- Purpose: keeps the bridge of a small rover from lifting off its side rails. One block on each side, two a year.
- Datum: a point on the centre line of a level cross axle that sticks out of the rail, 4.78 mm across. The point lies 7.9 mm from the axle's free end and 16.1 mm from the rail. x runs along the axle to the outside, y to the rear, z up.
- The block hangs on this axle. Loose bushes on the axle can be pushed against both its sides.
- A cross axle end points down from the bridge at x = 0, y = 8 mm. It is 4.78 mm across with ribs of 1.84 mm, and reaches from z = 5.4 to -2.4 mm. It must hold by friction and pull out by hand.
- Load: 2.7 N upward on that end, if someone lifts the rover by its bridge.
- Room: the bridge's underside is at z = 5.5 mm, a bearing arm at x = -4.3 mm, a beam's studs at y = -18.5 mm and roller tyres at z = -8.3 mm.
- Dry, indoors.

Two axles cross at right angles, 8 mm apart, and want different fits. The level one carries the block but need not grip it, so it gets a round hole, reamed to 4.9 mm. The upright one must hold, so it gets a cross bore 4.72 mm across its tips, which grips the ribs' ends by 0.06 mm. Lead-ins of 0.3 mm help to start it by hand.

There is a second cross bore at the other end. It stays empty, but the block then fits either way round on both sides of the rover.

The body is 7.4 mm wide, 7.8 mm high and 23.4 mm long, with round ends. Its width leaves 0.6 mm to the bearing arm, and its top lies 1.6 mm below the bridge.

The piece is printed in resin with the cross bores upright, so that their outline lies in the layers. The 2.7 N hardly stresses the walls. What limits the hold is friction in the bore, and that has to be tried.

The model, in FreeCAD:

```python
"""Cross block. The standard connector: two cross bores along Z, and a round hole along Y between them.

The origin is the brief's datum, but turned a quarter turn about Z: X here is the brief's y, and the level axle runs along Y.
"""

import FreeCAD as App
import Part
from FreeCAD import Vector

PITCH = 8.0
GAP = 0.2  # between neighbours
WIDTH = PITCH - GAP
LEAD_IN = 0.3
HOLE_D = 4.9
COUNTERBORE_D = 6.2
COUNTERBORE_H = 0.8
AXLE_D = 4.78
AXLE_RIB = 1.84
BORE_GRIP = 0.06
BORE_PLAY = 0.06
ARM_W = 7.4

ORIGIN = Vector(0, 0, 0)
X_AXIS = Vector(1, 0, 0)
Z_AXIS = Vector(0, 0, 1)


def outline(points, y=0):
    """The face inside (x, z) points, square to Y."""
    corners = [Vector(x, y, z) for x, z in points]
    return Part.Face(Part.makePolygon(corners + corners[:1]))


def turned(*points):
    """The solid that an outline of (radius, z) points sweeps about Z."""
    return outline(points).revolve(ORIGIN, Z_AXIS, 360)


def pin_hole(length=WIDTH, counterbore=COUNTERBORE_D, bore=HOLE_D):
    """The standard hole along Z, with a counterbore at each end."""
    end, floor = length / 2 + GAP, length / 2 - COUNTERBORE_H
    half = [(bore / 2, floor), (counterbore / 2, floor), (counterbore / 2, end), (0, end)]
    return turned(*half, *[(r, -z) for r, z in reversed(half)])


def cross_way(*levels, grip=BORE_GRIP):
    """The room for a cross axle along Z, through levels of (z, how much wider each side is than where it grips)."""
    flank = [((AXLE_RIB + BORE_PLAY) / 2 + wider, z) for z, wider in levels]
    profile = outline(flank + [(-x, z) for x, z in reversed(flank)], -PITCH / 2)
    rib = profile.extrude(Vector(0, PITCH, 0))
    cross = rib.fuse(rib.rotated(ORIGIN, Z_AXIS, 90)).removeSplitter()
    envelope = turned((0, levels[0][0]), *[((AXLE_D - grip) / 2 + wider, z) for z, wider in levels], (0, levels[-1][0]))
    # An eighth of a turn keeps the seam between the ribs
    return cross.common(envelope.rotated(ORIGIN, Z_AXIS, 45))


def cross_bore(low, high, grip=BORE_GRIP):
    """A cross bore with a lead-in at each face."""
    return cross_way((low, LEAD_IN), (low + LEAD_IN, 0), (high - LEAD_IN, 0), (high, LEAD_IN), grip=grip)


def straight_arm(holes, height):
    """A round-ended arm along X, as yet without its holes."""
    x, r, z = (holes - 1) * PITCH / 2, ARM_W / 2, -height / 2
    edges = [
        Part.LineSegment(Vector(-x, -r, z), Vector(x, -r, z)).toShape(),
        Part.Arc(Vector(x, -r, z), Vector(x + r, 0, z), Vector(x, r, z)).toShape(),
        Part.LineSegment(Vector(x, r, z), Vector(-x, r, z)).toShape(),
        Part.Arc(Vector(-x, r, z), Vector(-x - r, 0, z), Vector(-x, -r, z)).toShape(),
    ]
    return Part.Face(Part.Wire(edges)).extrude(Vector(0, 0, height))


part = straight_arm(3, WIDTH)
part = part.cut(pin_hole(ARM_W).rotated(ORIGIN, X_AXIS, 90))
for x in (-PITCH, PITCH):
    part = part.cut(cross_bore(-WIDTH / 2, WIDTH / 2).translated(Vector(x, 0, 0)))

result = part
Part.show(result)
```
